A feeding station has a table that stands on four supports above a steel base plate. The supports are identical, 600 a year in all.

With z = 0 on the base plate's top, the table's underside is at z 173.9. The four stand at the corners of a 90 x 130 mm rectangle. Both plates have a countersunk M5 hole on each support's axis. The lower screw reaches 11 mm above the base, the upper one 10 mm below the table.

The table and all on it weigh about 2 kg. If a workpiece jams against the transfer arm, a cylinder pushes the table with 100 N parallel to the rectangle's long side. The table's height sets where the arm meets the work, so the four must match in length. Classroom air, visible to pupils.

Length matters most here, and a saw stop gives it: four pieces cut at one setting, 173.89 mm long, hold the table level.

The stock is 20 x 20 mm slotted 6063 profile. Its section already has a 4.2 mm core hole, which is the tapping size for M5, so each end only needs a tap. The threads are 15 mm deep and take both screws with some to spare.

In the jam each support carries 25 N. Held at both ends, it sees 25 x 174 / 2 = 2.2 N m at each plate. Across the 10 mm from the screw to the profile's edge, that pulls the screw with about 220 N, which is light for an M5.

The square-cut end faces do the aligning, so there are no shoulders or pins. The profile is anodised and needs no paint.

CAD program (CadQuery, mm):

```python
"""Feed post."""

import cadquery as cq

STEEL = 4.76
PLATE = 6.35
CORE = {5: 4.2}
SLOT = dict(mouth=6.2, lip=1.5, wide=11, straight=3.4, deep=6.2)
POST = 20  # profile 20 x 20 slot 6
NEST = 185


def slot_corners():
    """Half of a T-slot as (across, depth), from its mouth to its floor."""
    s = SLOT
    return [
        (s["mouth"] / 2, 0),
        (s["mouth"] / 2, s["lip"]),
        (s["wide"] / 2, s["lip"]),
        (s["wide"] / 2, s["straight"]),
        (s["wide"] / 2 - s["deep"] + s["straight"], s["deep"]),
    ]


def slot_sketch():
    """A T-slot that opens toward +y, its mouth on the origin."""
    half = slot_corners()
    points = [(-u, -v) for u, v in half] + [(u, -v) for u, v in half[::-1]]
    return cq.Sketch().polygon(points + points[:1]).vertices("not >Y").fillet(0.4).reset()


def profile(size, length):
    """A length of slotted profile along z, with a core hole for tapping."""
    bar = cq.Workplane("XY").rect(size, size).extrude(length).edges("|Z").fillet(1.5)
    slot = cq.Workplane("XY", origin=(0, size / 2, 0)).placeSketch(slot_sketch()).extrude(length)
    for angle in (0, 90, 180, 270):
        bar = bar.cut(slot.rotate((0, 0, 0), (0, 0, 1), angle))
    return bar.faces(">Z").workplane(origin=(0, 0, 0)).hole(CORE[5])


def tapped_bar(size, length, d):
    """A profile with blind threads in its foot and its head."""
    bar = profile(size, length)
    for end in ("<Z", ">Z"):
        bar = bar.faces(end).workplane(origin=(0, 0, 0)).hole(d, 3 * d)
    return bar


def make_feed_post():
    return tapped_bar(POST, NEST - PLATE - STEEL, 5)


result = make_feed_post()
```
